A phone clamp must come off its tilting bracket by hand and go back to the same place. You design the half that stays. Datum: centre of the bracket's flat front face, x forward, z up the phone, mm.

- Bracket: 20 high, flat over 47 of width, two M3 clearance holes at z ±4 with nuts behind.
- Clamp: a dovetail tongue that slides down into place, z −9 to 10.5. Its rear face is at x 3.1, 18 wide for 1.2, then narrows at 45° to 14. The spine ahead of it lies at x 7.5 and is 24 wide.
- On the clamp's plate (x 10) are two catches reaching back to x 7.8, inner sides y ±16.3, upper ledges at z 5.4.

Phone and clamp weigh 0.29 kg and tilt from 30° up to 45° down. Prints may be 0.25 off. Ten a year, opened often.

At every tilt the weight still pulls the tongue downward, so the slot's closed end at z −9 is the seat, and the latches only stop the clamp from being lifted. The slot stands 0.3 mm off the tongue and flares at its mouth.

Each side wall is a latch: an arm 1.6 mm thick with a tooth that points outward over a catch by 0.8 mm. A 20° ramp lets it click in; the square underside holds. The tooth lies in line with its arm, so a pull doesn't open it. Pinching two finger tabs frees the clamp. The tooth's 0.6 mm of slack over the ledge covers two prints that are each 0.25 mm off.

The arms stop on the wall inside them after 1.6 mm. The finger tab stiffens each arm above z −1.5, so only the lowest 9 mm bends. Its middle is 17 mm below the head's top, so it turns by 1.6 / 17 = 0.094 rad, and the mean strain is 0.8 × 0.094 / 9 = 0.84%. With the finger at the tab's middle, the root bears 14.75 / 10.25 times the mean: 1.2%, which PETG stands. The part is printed solid on its back, so the arms bend along the layers. Two countersunk screws sit flush in the 2.8 mm floor.

The part in build123d (millimetres):

```python
"""Holder socket. The holder's tongue slides down its slot and stops on the slot's end; the phone's weight keeps it there and against the flanks.
Each side wall is a latch whose tooth points outward: pinching the two tabs frees the holder.
The origin lies on the bracket's tilt axis, 26.5 behind the centre of its front face."""

import math
from build123d import *

SLIDE = 0.3  # between prints that slide
M3_CLEAR, M3_SINK = 3.4, 6.72  # the countersink of ISO 10642
BRACKET_REACH = 26.5
WEB_SCREWS = (-4, 4)  # heights of the socket's screws and nuts
SOCKET_T, SOCKET_HALF, SOCKET_LOW, SOCKET_TOP = 7.5, 17.5, -13, 14
SOCKET_FLOOR = 2.8
TONGUE_HALF = 9
TONGUE_LOW = -9
TONGUE_LAND, TONGUE_FLANK, SLOT_FLARE = 1.2, 2, 1
MOUTH_HALF = 14.7
LATCH_TOP, LATCH_GAP = 11, 1
LATCH_T, LATCH_ROOT, LATCH_TRAVEL = 1.6, -10.5, 1.6  # 4 N on each tab frees it, and it bottoms at 1.2% strain
TOOTH_W, TOOTH_Z, BARB, RAMP = 2.8, 6, 0.8, 20
TOOTH_Y = SOCKET_HALF - LATCH_T / 2 + BARB / 2  # its tip; it bears in line with its arm, so a pull doesn't open it
CATCH_LAND = 1
EAR = [(0, LATCH_TOP), (4, 7.5), (4, 1), (0, -1.5)]  # finger tab: out from the socket's side, height
EAR_T, EAR_CORNER = 5.5, 4
BACK_X = BRACKET_REACH + SOCKET_T
BODY_X = 39.5
WING_T = 3  # thickness of the clamp's plate, whose front is at BODY_X
JAW_CORNER = 2.5


def span(a0, a1, b0, b1, mode=Mode.ADD):
    """A rectangle between limits, in the open sketch."""
    with Locations(((a0 + a1) / 2, (b0 + b1) / 2)):
        Rectangle(abs(a1 - a0), abs(b1 - b0), mode=mode)


def facing(x, y, z, normal):
    return Plane((x, y, z), z_dir=normal).location


def dovetail(z, half=TONGUE_HALF, play=0.0):
    """The tongue's section at a height; with play, the socket's slot, which stands off every face of it by so much."""
    tip = BRACKET_REACH + SOCKET_FLOOR + SLIDE
    knee, wide = tip + TONGUE_LAND + play * math.tan(math.radians(45 / 2)), half + play
    flank = [(tip - play, wide), (knee, wide), (knee + TONGUE_FLANK, wide - TONGUE_FLANK), (BACK_X, wide - TONGUE_FLANK)]
    with BuildSketch(Plane.XY.offset(z)) as section:
        Polygon(*[(x, -y) for x, y in flank], *flank[::-1], align=None)
    return section.sketch


arm, head = SOCKET_HALF - LATCH_T, TOOTH_Y - TOOTH_W
wall, flare, land = head - LATCH_TRAVEL, LATCH_TOP - SLOT_FLARE, TOOTH_Z + CATCH_LAND
with BuildPart() as socket:
    with BuildSketch(Plane.YZ.offset(BRACKET_REACH)) as outline:
        span(-SOCKET_HALF, SOCKET_HALF, SOCKET_LOW, SOCKET_TOP)
        fillet(outline.vertices().group_by(Axis.Y)[0], JAW_CORNER)
    extrude(amount=SOCKET_T)
    loft([dovetail(z, TONGUE_HALF + more, SLIDE) for z, more in ((TONGUE_LOW, 0), (flare, 0), (LATCH_TOP, SLOT_FLARE))], ruled=True, mode=Mode.SUBTRACT)
    extrude(dovetail(LATCH_TOP, MOUTH_HALF, SLIDE), amount=SOCKET_TOP - LATCH_TOP, dir=(0, 0, 1), mode=Mode.SUBTRACT)
    with BuildSketch(Plane.YZ.offset(BRACKET_REACH)) as slits:  # they free the latches; each latch's head bottoms on the wall inside it
        for side in (-1, 1):
            span(side * wall, side * arm, LATCH_ROOT, TOOTH_Z)
            span(side * wall, side * head, TOOTH_Z, LATCH_TOP)
            span(side * wall, side * SOCKET_HALF, LATCH_TOP, LATCH_TOP + LATCH_GAP)
        fillet(slits.vertices().group_by(Axis.Y)[0], 1)
    extrude(amount=SOCKET_T, mode=Mode.SUBTRACT)
    for side in (-1, 1):
        with BuildSketch(Plane.YZ.offset(BACK_X)):  # its tooth, ramped above and square below
            tip = TOOTH_Y - (LATCH_TOP - land) * math.tan(math.radians(RAMP))
            Polygon(*[(side * y, z) for y, z in ((head, TOOTH_Z), (TOOTH_Y, TOOTH_Z), (TOOTH_Y, land), (tip, LATCH_TOP), (head, LATCH_TOP))][::side], align=None)
        extrude(amount=BODY_X - WING_T - SLIDE - BACK_X)
        with BuildSketch(Plane.YZ.offset(BRACKET_REACH)) as ear:  # its finger tab
            Polygon(*[(side * (SOCKET_HALF + y), z) for y, z in EAR][::-side], align=None)
            fillet(ear.vertices().group_by(Axis.X)[-1 if side > 0 else 0], EAR_CORNER)
        extrude(amount=EAR_T)
    with Locations(*[facing(BRACKET_REACH + SOCKET_FLOOR, 0, z, (1, 0, 0)) for z in WEB_SCREWS]):
        CounterSinkHole(M3_CLEAR / 2, M3_SINK / 2, SOCKET_FLOOR, counter_sink_angle=90)

result = socket.part
```
